A range's cooktop is a shallow steel lid that drops over the top of the body. Something in each of its four corners must locate it; at the rear the same part must also hold it down. The lid's skirt is 32 mm high, with inside corners of 5.2 mm radius. Below it lies a flat flange with a 4.5 mm hole, whose centre is 10.3 mm from the skirt's inner faces; at the rear corners the distance to the rear face is 10.0 mm. Rear screws arrive horizontally through 4.5 mm holes in the skirt, 11 mm inboard of the flange hole and 14 mm above the flange. The lid's weight rests on its skirt, so only sideways pushes and lifting reach this part. It gets warm, is never seen, and 80,000 are needed a year.

A small angle plate with two upright flanges does both jobs. The flanges' outer faces stand 10 mm from the centre of the base hole. That leaves 0.3 mm of play at the sides and front, so the lid drops on easily, and none at the rear, where the screws pull the skirt against the flange.

Each flange starts level with the hole, 10 mm from the corner, and so stays clear of the skirt's rounded corner. It is 22 mm long and 24 mm high, which leaves room under the lid.

I use 1.5 mm galvanised steel. It is thicker than the 1.4 mm pitch of a 4.2 mm tapping screw, so a plain 3.2 mm hole holds the thread without a drawn collar. It also needs no paint. Both flanges are pierced alike. The plate is then symmetrical about its diagonal, and one blanked and folded part fits all four corners.

The model, in CadQuery:

```python
"""Fixing plate."""

import cadquery as cq

BEAM_T = 1.5
CLEAR = 4.5
PILOT = 3.2
FIX_IN, FIX_L, FIX_HOLE = 10, 22, (11, 14)  # a fixing plate in each corner locates it


def fold(plane, length):
    """An upright flange with its bend, of inside radius BEAM_T, and a strip of the base."""
    return (
        cq.Workplane(plane)
        .moveTo(-FIX_IN, up + 10)
        .lineTo(-FIX_IN, 2 * BEAM_T)
        .tangentArcPoint((2 * BEAM_T, -2 * BEAM_T), relative=True)
        .lineTo(0, 0)
        .lineTo(0, BEAM_T)
        .lineTo(2 * BEAM_T - FIX_IN, BEAM_T)
        .tangentArcPoint((-BEAM_T, BEAM_T), relative=True)
        .lineTo(BEAM_T - FIX_IN, up + 10)
        .close()
        .extrude(length)
    )


def pierce(plane, origin, d):
    return cq.Workplane(plane, origin=origin).circle(d / 2).extrude(5, both=True)


along, up = FIX_HOLE
side = FIX_L + FIX_IN - 2 * BEAM_T

result = (
    cq.Workplane("XY", origin=(2 * BEAM_T - FIX_IN, 2 * BEAM_T - FIX_IN, 0))
    .box(side, side, BEAM_T, centered=False)
    .union(fold("XZ", -FIX_L))
    .union(fold("YZ", FIX_L))
    .cut(pierce("XY", (0, 0, 0), CLEAR))
    .cut(pierce("YZ", (-FIX_IN, along, up), PILOT))
    .cut(pierce("XZ", (along, -FIX_IN, up), PILOT))
)
```
